- Stands on a cabinet roof and carries a solder wire feeder and its spool.
- Datum: midpoint between two M5 threads in the roof, 19 mm apart across the stand.
- Feed motor: NEMA 17, with a 22 mm pilot and M3 threads on a 31 mm square, turned 30 degrees. Its shaft is horizontal and crosswise, 45.5 mm to the left and 46.5 above the roof. The flange is 17.5 mm behind the datum, the motor's body in front of it.
- Spool axle: 10 mm in diameter, parallel to the shaft, 51 mm to the right and 83 above the roof. Its collar seats 17.5 mm in front of the datum and is fixed for good.
- The spool is 70 in diameter, 68 long, 0.26 kg, and reaches backward from the collar.
- Indoors, some flux vapour; 150 a year.

Motor and spool need two upright faces that look at each other from opposite sides. One folded blank gives both: a leg at the left end bends up at the back for the motor, and one at the right end bends up at the front for the spool. As they stand at different ends, they don't get in each other's way at the brake.

I use 3 mm mild steel, laser cut, folded and coated. The full spool bends its leg with only about 0.1 N m. The thickness serves the axle's weld more than the load.

The motor's leg is 53 mm wide. With the hole square turned 30 degrees, that still leaves 3.6 mm outside the outermost holes. The spool's leg is 44 mm wide and 106 high, 23 mm above the axle. Between the legs the floor is narrower, except for a 26 mm tab at full width that carries the two roof screws.

CAD program (CadQuery, mm):

```python
"""Feeder stand."""

import math
import cadquery as cq

CLEARANCE = {3: 3.4, 4: 4.5, 5: 5.5, 6: 6.6, 8: 9}
STOUT = 3.04
NEMA_PILOT = 22
STAND_W, STAND_X, MOTOR_LEG, SPOOL_LEG = 41, (-72, 73), (53, 90), (44, 106)
FEED_TILT = 30
AXLE_D = 10

half, bend, (x0, x1) = STAND_W / 2, 2 * STOUT, STAND_X


def leg(side, start, w, high):
    """A bent-up leg with its strip of the base; the inside radius is one thickness."""
    return (
        cq.Workplane("YZ", origin=(start, 0, 0))
        .moveTo(0, 0)
        .lineTo(side * (half - bend), 0)
        .tangentArcPoint((side * half, bend), relative=False)
        .lineTo(side * half, high)
        .lineTo(side * (half - STOUT), high)
        .lineTo(side * (half - STOUT), bend)
        .tangentArcPoint((side * (half - bend), STOUT), relative=False)
        .lineTo(0, STOUT)
        .close()
        .extrude(w)
        .faces(">Z").edges("|Y").fillet(5)
    )


base = cq.Workplane("XY").center((x0 + x1) / 2, 0).rect(x1 - x0, STAND_W - 2 * bend).extrude(STOUT)
tabs = cq.Workplane("XY").rect(26, STAND_W).extrude(STOUT).edges("|Z").fillet(2)
stand = (
    base.union(tabs)
    .union(leg(1, x0, *MOTOR_LEG))
    .union(leg(-1, x1 - SPOOL_LEG[0], *SPOOL_LEG))
)

stand_holes = cq.Workplane("XY").rarray(1, 19, 1, 2).circle(CLEARANCE[5] / 2).extrude(STOUT)

tilt = math.radians(FEED_TILT)
feed_plane = cq.Plane(
    origin=(x0 + MOTOR_LEG[0] / 2, half, 46.5),
    xDir=(math.cos(tilt), 0, math.sin(tilt)),
    normal=(0, -1, 0),
)
motor_pilot = cq.Workplane(feed_plane).circle((NEMA_PILOT + 0.3) / 2).extrude(STOUT)
motor_holes = cq.Workplane(feed_plane).rarray(31, 31, 2, 2).circle(CLEARANCE[3] / 2).extrude(STOUT)

axle_hole = (
    cq.Workplane("XZ", origin=(x1 - SPOOL_LEG[0] / 2, STOUT - half, 83))
    .circle((AXLE_D + 0.2) / 2)
    .extrude(STOUT)
)

result = stand.cut(stand_holes).cut(motor_pilot).cut(motor_holes).cut(axle_hole)
```
